This ring is the only thing that should touch the sheet when a magnetic gripper holds oily steel, and it must stop the sheet sliding and be replaceable by hand. Measured from the sheet at z = 0, it surrounds a 29 mm steel pole whose face must stay at z = 0.3 mm and which has a groove with a 28.2 mm floor from z = 1.5 to 3; a flat cover backs it at z = 3, and countersunk screws in that cover leave a free circle of 36.7 mm. Four notches in the cover's edges, through which optional switches slide into the body, reach further in, to a circle of 34.4 mm. The magnet pulls with 212 N and the robot may press with another 200 N, at -10 to 60 °C, and the yearly need is 3,000 plus spares.

Oil and a high contact load point to a hard fluororubber, compression moulded in one piece. The outside is 36 mm, just inside the screws, because the rim needs all the area it can get. Between 36 and 29 mm, less 24 slits of 0.5 mm, it has 315 mm², so 412 N gives 1.3 MPa. I expect the rim to sink less than the 0.3 mm that keeps steel off the sheet; this is to be tested. At 36 mm the pad covers up to 0.8 mm of each switch notch, so a switch can pass its notch only before the pad goes on, or with the pad pulled off. With the pad on, it can still enter its groove from the body's other end, if the mounting leaves that end free.

The slits are 0.5 mm deep and run right across the rim, so oil can leave from under it.

A lip 1.5 mm thick sits in the pole's groove. Its 27.9 mm bore is 0.3 mm smaller than the groove's floor, so it grips. A 1 mm lead-in opens the bore to just over 29 mm, so the pad starts over the pole by hand and snaps in. Thickness decides the holding force, so each pad is gauged.

The part in CadQuery (millimetres):

```python
"""Pad. A friction ring; its slits let oil out from under the rim."""

import math
import cadquery as cq

PAD_T = 3
LEAD_ANGLE = 30
PAD_D = 36
SLITS = 24
SLIT_W = 0.5
SLIT_DEPTH = 0.5
PAD_LIP_T = 1.5
PAD_LIP_LEAD = 1  # length of the lip's lead-in, whose mouth is wider than the pole
PAD_STRETCH = 0.3  # the lip grips the floor of its groove, on the diameter
POLE_D = 29
POLE_GROOVE_D = 28.2  # takes the pad's lip


def lead_width(length):
    return length * math.tan(math.radians(LEAD_ANGLE))


lip_bore = POLE_GROOVE_D - PAD_STRETCH
pad = (
    cq.Workplane("XZ")
    .polyline([
        (POLE_D / 2, 0),
        (PAD_D / 2, 0),
        (PAD_D / 2, PAD_T),
        (lip_bore / 2 + lead_width(PAD_LIP_LEAD), PAD_T),
        (lip_bore / 2, PAD_T - PAD_LIP_LEAD),
        (lip_bore / 2, PAD_T - PAD_LIP_T),
        (POLE_D / 2, PAD_T - PAD_LIP_T),
    ])
    .close()
    .revolve(360, (0, 0, 0), (0, 1, 0))
)
slits = (
    cq.Workplane("XY")
    .polarArray((PAD_D + POLE_D) / 4, 180 / SLITS, 360, SLITS)
    .rect(PAD_D - POLE_D, SLIT_W)
    .extrude(SLIT_DEPTH)
)

result = pad.cut(slits)
```
